This part links the last joint of a robot arm to its tool plate. Heights are from the joint's seat on the wrist.

- Below: a turning sensor disc, 71.9 mm across, top face at 25 mm, with six M4 threads and a 3 mm pin on a 63 mm circle. Two circuit boards and a cable clamp stand on it within 27 mm of the axis.
- Round the disc's foot: a fixed bearing ring of 80 mm up to 13 mm, with screw heads up to 16 mm and 39.8 mm from the axis. A lip seal of 80 x 86 x 3 mm starts at 2 mm.
- Above: a 92 mm tool plate seated at 46 mm, with a 72.9 mm spigot 3.5 mm long, eight M3 and a 3 mm pin on 82.5 mm, and an O-ring of 73 x 1.5 mm.
- At 39 mm, opposite each other: two M8 x 0.5 panel sockets.
- Outside: a fixed collar of 93.5 mm bore lies round the part from 2 to 16 mm. The wrist has a zero mark 3 mm below the seat. With the joint at zero it lies 120° clockwise from the sensor's pin, seen from above.
- Peak torque 70 N m. Coolant splash.
- 3,000 a year.

Nearly every surface is round and shares one axis, so I turn it from 6061-T6 bar, then drill and mill, and anodise it. A 5 mm bulkhead sits on the sensor, centred by a 72 mm recess 3 mm deep. Its 55 mm hole lets boards and clamp stand through. The six M4 go in from above. With about 5 kN each they grip 6 x 5000 x 0.15 x 0.0315 = 142 N m, twice the peak.

Below, the bore is 82 mm, which clears the fixed screw heads by 1.2 mm, and opens to 86 mm for the seal. That leaves a 3 mm wall at the seal, and 1.7 mm under the drilled dimple that meets the wrist's zero mark. The skin clears the collar by 0.8 mm. The collar hides the dimple, so it must come off before the zero can be checked. Above, the bore is 73 mm: it takes the spigot and lets the M4 heads past. The 9.5 mm wall there holds the M3 threads and gives the sockets 8.5 mm of thread. The O-ring lies in a step 1.15 mm deep at the bore's edge, inside the screws, so their holes need no seal. A spot face flattens the round skin under each socket.

The part in CadQuery (millimetres):

```python
"""Flange body."""

import cadquery as cq

SEAM = 0.8  # running gap between two links
SLIP = 0.08
LEAD_IN = 0.5
PRESS = 0.01  # a pressed dowel's hole (P7) is so much under size

# J5 and J6
SENSOR_PILOT = 3
FLANGE = 80
OUTPUT = 17
LINK_SCREWS = (63, 6, 4.5)  # bolt circle, count, clearance hole
SEAL, SEAL_W = 86, 3
BULKHEAD = 5
SENSOR, SENSOR_T = 72, 8
BULKHEAD_HOLE = 55
DOWEL, DOWEL_L = 3, 8
FACE = OUTPUT + SENSOR_T
BACK = FACE + BULKHEAD

HUB_D, HUB_L, HUB_ROOM = 92, 46, 73  # the flange body
GROOVE_W = 2.1
GROOVE_DEPTH = 1.15

MARK_D, MARK_DEPTH = 3, 0.4
MARK_ANGLE, MARK_R, MARK_Z = -120, 46, 3

TOOL_SCREWS = (82.5, 8, 3, 10)  # bolt circle, count, hole, depth
SOCKET_Z = 39
SPOT_FACE = HUB_D / 2 - 1 - 0.01  # from the axis


def flange_profile():
    """The (radius, z) corners of the half section."""
    outside, room = (HUB_D - SLIP) / 2, HUB_ROOM / 2
    groove, floor = room + GROOVE_W, HUB_L - GROOVE_DEPTH
    seal, sensor, hole = SEAL / 2, SENSOR / 2, BULKHEAD_HOLE / 2
    skirt, ledge = FLANGE / 2 + 1, FACE - SENSOR_PILOT
    return [
        (room, floor - 0.3),
        (room + 0.3, floor),
        (groove, floor),
        (groove, HUB_L - 0.2),
        (groove + 0.2, HUB_L),
        (outside - LEAD_IN, HUB_L),
        (outside, HUB_L - LEAD_IN),
        (outside, SEAM + LEAD_IN),
        (outside - LEAD_IN, SEAM),
        # seal seat, room for the bearing, pilot for the torque sensor, and the hole in the bulkhead
        (seal + LEAD_IN, SEAM),
        (seal, SEAM + LEAD_IN),
        (seal, 2 + SEAL_W),
        (skirt, 2 + SEAL_W),
        (skirt, ledge),
        (sensor + LEAD_IN, ledge),
        (sensor, ledge + LEAD_IN),
        (sensor, FACE),
        (hole, FACE),
        (hole, BACK),
        (room, BACK),
    ]


body = cq.Workplane("XZ").polyline(flange_profile()).close().revolve(360, (0, 0), (0, 1))

# Bulkhead: link screws and dowel
bulkhead = cq.Workplane("XY", origin=(0, 0, BACK))
body = (
    body.copyWorkplane(bulkhead)
    .polarArray(LINK_SCREWS[0] / 2, 180 / LINK_SCREWS[1], 360, LINK_SCREWS[1])
    .hole(LINK_SCREWS[2], BULKHEAD)
    .copyWorkplane(bulkhead)
    .pushPoints([(LINK_SCREWS[0] / 2, 0)])
    .hole(DOWEL, BULKHEAD)
)

# Tool face: screws and pressed dowel
tool_face = cq.Workplane("XY", origin=(0, 0, HUB_L))
body = (
    body.copyWorkplane(tool_face)
    .polarArray(TOOL_SCREWS[0] / 2, 180 / TOOL_SCREWS[1], 360, TOOL_SCREWS[1])
    .hole(TOOL_SCREWS[2], TOOL_SCREWS[3])
    .copyWorkplane(tool_face)
    .pushPoints([(TOOL_SCREWS[0] / 2, 0)])
    .hole(DOWEL - PRESS, DOWEL_L / 2 + 1)
)

# M8 x 0.5, spot-faced
body = body.cut(cq.Workplane("XZ", origin=(0, 0, SOCKET_Z)).circle(4).extrude(HUB_D / 2, both=True))
for side in (-1, 1):
    spot = cq.Workplane("XZ", origin=(0, side * SPOT_FACE, SOCKET_Z)).circle(5.5).extrude(-side * 5)
    body = body.cut(spot)

# Zero mark
mark = (
    cq.Workplane("XZ")
    .polyline([
        (MARK_R - MARK_DEPTH - 0.3 * MARK_D, MARK_Z),
        (MARK_R - MARK_DEPTH, MARK_Z + MARK_D / 2),
        (MARK_R + 1, MARK_Z + MARK_D / 2),
        (MARK_R + 1, MARK_Z),
    ])
    .close()
    .revolve(360, (0, MARK_Z), (1, MARK_Z))
    .rotate((0, 0, 0), (0, 0, 1), MARK_ANGLE)
)
body = body.cut(mark)

result = body
```
